This part holds up the control console beside the driver of a street sweeper and closes the back of its plastic shell. Take the front floor nut nearer the driver as x = 0, counted away from him, and heights from the floor. Four M8 floor nuts lie at x = 0 and 200, in rows 40 and 92 mm behind the shell's rim plane. The rim spans x = −75 to 262 low down and −147 to 262 above 395, up to 585 high. Three controls with M22 stems sit at x = −70, 30 and 130, 495 high; a display is held by M6 screws at x = 15 and 115, 675 high. A cable bundle needs 30 mm at x = 100, 245 high. Two ribs, 440 mm high, are welded behind. A driver may push with 500 N at the controls. 200 a year.

One sheet can be stand, control panel and back wall at once. It is 4 mm S235, laser-cut and bent once, so that an upright plate stands on a foot 112 mm deep.

The outline follows the shell's rim: 337 mm wide at the floor, then wider toward the driver where the controls sit. A tongue 140 mm wide rises to 700 mm for the display. Three 22.5 mm holes take the controls, two 6.6 mm holes the display and one 30 mm hole the cables.

The push makes 500 × 495 = 248 N m at the floor. The plate alone would reach 275 MPa there and bend for good, which is why the foot is deep enough to carry the ribs. Above them only 55 mm of plain plate is left below the controls.

Four 9 mm holes, in two rows, bolt the foot down. Pushed forward, the foot tips about the end of its bend, 9 mm behind the rim plane, which leaves the rows levers of 31 and 83 mm. The rear row holds best against tipping forward, with about 1.3 kN in each bolt.

CAD program (build123d, mm):

```python
"""Console stand. The brief's x = 0 is at x = 200 here, the floor at z = 695 and the shell's rim plane at y = -560; behind is +y."""

import math
from build123d import *

LENGTH = 4080
WIDTH = 1280
X, Y, Z = Vector(1, 0, 0), Vector(0, 1, 0), Vector(0, 0, 1)
CLEAR = {3: 3.4, 4: 4.5, 5: 5.5, 6: 6.6, 8: 9, 10: 11, 12: 13.5, 16: 17.5, 20: 22}  # ISO 273 medium
STEM_HOLE = 22.5


def facing(point, way):
    """A place at the point whose z axis looks that way."""
    way = Vector(way).normalized()
    across = Y if abs(way.X) > 0.9 else X
    return Location(Plane(point, x_dir=across - way * across.dot(way), z_dir=way))


def spots(way, xs, ys, zs):
    """A grid of places that all look one way: where screws bear, or holes begin."""
    row = lambda v: v if isinstance(v, (tuple, list)) else (v,)
    return [facing((x, y, z), way) for x in row(xs) for y in row(ys) for z in row(zs)]


def sunk(places, depth):
    return [at * Pos(0, 0, -depth) for at in places]


FRAME_T = 10
FRAME_TOP = 650
MOUNT_H = 30
MOUNT_Z = FRAME_TOP + FRAME_T
FLOOR_Z = MOUNT_Z + MOUNT_H
FLOOR_T = 5
FLOOR_TOP = FLOOR_Z + FLOOR_T
SEAT_X, COLUMN_Y, CONSOLE_Y = -210, -590, -560
DISPLAY_SCREWS = spots(-Y, (215, 315), CONSOLE_Y, 1370)
CONTROLS = spots(Y, (130, 230, 330), CONSOLE_Y + 4, 1190)
STAND_BOLTS = spots(Z, (SEAT_X - 60, SEAT_X + 60), COLUMN_Y + 40, FLOOR_TOP) + spots(Z, (200, 400), CONSOLE_Y + 40, FLOOR_TOP)
STAND_FOOT = 112
HEEL_BOLTS = [Pos(0, 52, 0) * at for at in STAND_BOLTS]
CONSOLE_WAY = facing((300, CONSOLE_Y, 940), -Y)
CUT, KEEP = Mode.SUBTRACT, Mode.INTERSECT
FLOOR = (Align.CENTER, Align.CENTER, Align.MIN)


def side_at(x):
    """Sketch plane with y and z as its axes; it extrudes toward +x."""
    return Plane.YZ.offset(x)


def front_at(y):
    """Sketch plane with x and z as its axes; it extrudes toward -y."""
    return Plane.XZ.offset(-y)


def trace(plane, corners, closed=False):
    """Lines through corners (u, v), or (u, v, radius) where they are rounded."""
    points, runs = [Vector(c[0], c[1]) for c in corners], []
    for k, (corner, p) in enumerate(zip(corners, points)):
        back, on = (points[k - 1] - p).normalized(), (points[(k + 1) % len(points)] - p).normalized()
        radius, half = corner[2] if len(corner) > 2 else 0, math.acos(max(-1, min(1, back.dot(on)))) / 2
        reach = radius and radius / math.tan(half)
        runs.append([p + back * reach, p + (back + on).normalized() * (radius / math.sin(half) - radius), p + on * reach] if radius else [p])
    edges = []
    for run, following in zip(runs, runs[1:] + runs[:closed]):
        if len(run) == 3:
            edges.append(Edge.make_three_point_arc(*run))
        if (following[0] - run[-1]).length > 1e-5:
            edges.append(Edge.make_line(run[-1], following[0]))
    return plane * Wire(edges)


def outline(plane, corners):
    return plane * Face(trace(Plane.XY, corners, True))


def slab(plane, thickness, corners, mode=Mode.ADD):
    """Extrudes an outline from its plane."""
    extrude(outline(plane, corners), amount=thickness, dir=plane.z_dir, mode=mode)


def folded(plane, width, path, thickness, radius):
    """Sheet bent along a path, extruded from the plane. The metal lies left of the path (right if the thickness is negative)."""
    points = [Vector(p[0], p[1]) for p in path]
    lefts = [Z.cross(b - a).normalized() for a, b in zip(points, points[1:])]
    near, far = [], []
    for k, p in enumerate(points):
        a, b = lefts[max(k - 1, 0)], lefts[min(k, len(lefts) - 1)]
        q, turn = p + (a + b) * (thickness / (1 + a.dot(b))), a.cross(b).Z * thickness
        inside = path[k][2] if len(path[k]) > 2 else radius
        near.append((p.X, p.Y, (inside + abs(thickness) * (turn > 0)) * (abs(turn) > 1e-9)))
        far.append((q.X, q.Y, (inside + abs(thickness) * (turn < 0)) * (abs(turn) > 1e-9)))
    slab(plane, width, near + far[::-1])


def rod(places, diameter, length, mode=Mode.ADD):
    """Cylinders that stand on the places."""
    with Locations(*places):
        Cylinder(diameter / 2, length, align=FLOOR, mode=mode)


def through(places, diameter, reach=30):
    """Holes that go both ways from the places."""
    rod(sunk(places, reach), diameter, 2 * reach, CUT)


CONSOLE = [(125, 880, 40), (462, 880, 40), (462, 1280, 75), (53, 1280, 36), (53, 1090, 60), (125, 1000, 60)]


def stand(y, corners, bolts):
    """An upright plate with a foot on the floor."""
    folded(side_at(-WIDTH), 2 * WIDTH, [(y, 1500), (y, FLOOR_TOP), (y + STAND_FOOT, FLOOR_TOP)], 4, 5)
    slab(front_at(0), LENGTH, corners, KEEP)
    through(bolts, CLEAR[8])


with BuildPart() as plate:
    stand(CONSOLE_Y, [(CONSOLE[0][0], 0), (CONSOLE[1][0], 0), CONSOLE[2], (335, 1280), (335, 1395, 15), (195, 1395, 15), (195, 1280), *CONSOLE[3:]], STAND_BOLTS[2:] + HEEL_BOLTS[2:])
    through(CONTROLS, STEM_HOLE)
    through(DISPLAY_SCREWS, CLEAR[6])
    through([CONSOLE_WAY], 30)

result = plate.part
```
